- An earthed wall inside an RF generator's case. It screens amplifier and control wiring from the matching network, which runs at 13.56 MHz and up to 2.5 kV peak.
- Datum: the case's middle plane x = 0, front face y = 0, mid-height z = 0.
- Case floor and lid: inner faces at z = ±44.5, each with 3.4 mm holes at x = 53, y = 56, 176 and 296. The lid comes off for service.
- Network, on the right: live plates begin at x = 70.
- On the left an air duct's foot ends at x = 43.4.
- A circuit board and its wiring need the first 30 mm from the front. Flanges at the rear wall begin at y = 319.
- A coaxial cable of 2.5 mm crosses at y = 152, z = 22.
- Small cables will be stuck to the left face.
- 200 a year.

The wall must touch both floor and lid, since its screening depends on being earthed along both edges. A channel 89 mm high does that with its own flanges. It is folded from 1.5 mm 5052 aluminium, which conducts well and bends without cracking.

The side toward the network is a plain face at x = 64, which leaves 6 mm of air to the live plates. Both flanges turn the other way, so no edge or nut points at the high voltage. They are 18 mm wide and end at x = 46, 2.6 mm short of the duct's foot.

Each flange has three holes for M3 clinch nuts, so lid and floor are screwed on from outside.

The wall is 282 mm long, from y = 35 to 317. That clears the board in front and the flanges behind. The gaps at its ends do let some field through, which is the price of that room. A 13 mm hole takes a grommet for the cable.

The model, in build123d:

```python
"""Partition. Shields the matching network; its face toward the network is x = 0 and the middle of its length y = 0, which in the case are x = 64 and y = 176."""

from build123d import *

RIGHT = (1, 0, 0)
HANGING = (Align.CENTER, Align.CENTER, Align.MAX)


def facing(way, at=(0, 0, 0)):
    """A place whose z points along way; its y is up where way is level."""
    return Location(Plane(at, x_dir=(-way[1], way[0], 0) if way[2] == 0 else RIGHT, z_dir=way))


CLINCH = {2.5: (4.2, 6.3, 1.5), 3: (4.2, 6.3, 1.5), 4: (5.4, 7.9, 2)}  # hole, body, high
PLATE = 1.5  # sheet of this wall and of the case
CASE_H = 92
CASE_LIP = 18
CASE_FLOOR = PLATE - CASE_H / 2
PARTITION_X, PARTITION_Y, PARTITION_L, PARTITION_SCREWS, PARTITION_SCREW_INSET = 64, 176, 282, (-120, 0, 120), 11
GROMMET_AT = (-24, 22)
GROMMET_D = 13


def spots(place, points, z=0):
    return [place * Pos(x, y, z) for x, y in points]


def holes(place, points, d, depth):
    """Holes that go in against the z of place."""
    with Locations(*spots(place, points)):
        Cylinder(d / 2, depth, align=HANGING, mode=Mode.SUBTRACT)


def folded(plane, points, t, length, r=None):
    """Sheet with square bends, its length centred on plane. The points follow one face; the metal lies to their left."""
    r = r or t
    path = [Vector(p) for p in points]
    ways = [(b - a).normalized() for a, b in zip(path, path[1:])]
    lefts = [Vector(-w.Y, w.X) * t for w in ways]
    back = [path[0] + lefts[0], *(p + a + b for p, a, b in zip(path[1:], lefts, lefts[1:])), path[-1] + lefts[-1]]
    with BuildSketch(plane) as section:
        Polygon(*path, *back[::-1], align=None)
        for k, (a, b) in enumerate(zip(ways, ways[1:]), 1):
            for corner, radius in zip((path[k], back[k]), (r + t, r) if a.cross(b).Z > 0 else (r, r + t)):
                fillet(section.vertices().sort_by_distance(corner)[0], radius)
    extrude(section.sketch, amount=length / 2, both=True)


PARTITION_HOLES = [(PARTITION_X - PARTITION_SCREW_INSET, PARTITION_Y + y) for y in PARTITION_SCREWS]

h = -CASE_FLOOR
with BuildPart() as partition:
    folded(Plane.XZ, [(-CASE_LIP, -h), (0, -h), (0, h), (-CASE_LIP, h)], PLATE, PARTITION_L)
    holes(Pos(-PARTITION_X, -PARTITION_Y, h), PARTITION_HOLES, CLINCH[3][0], 2 * h)
    holes(facing(RIGHT), [GROMMET_AT], GROMMET_D, PLATE)

result = partition.part
```
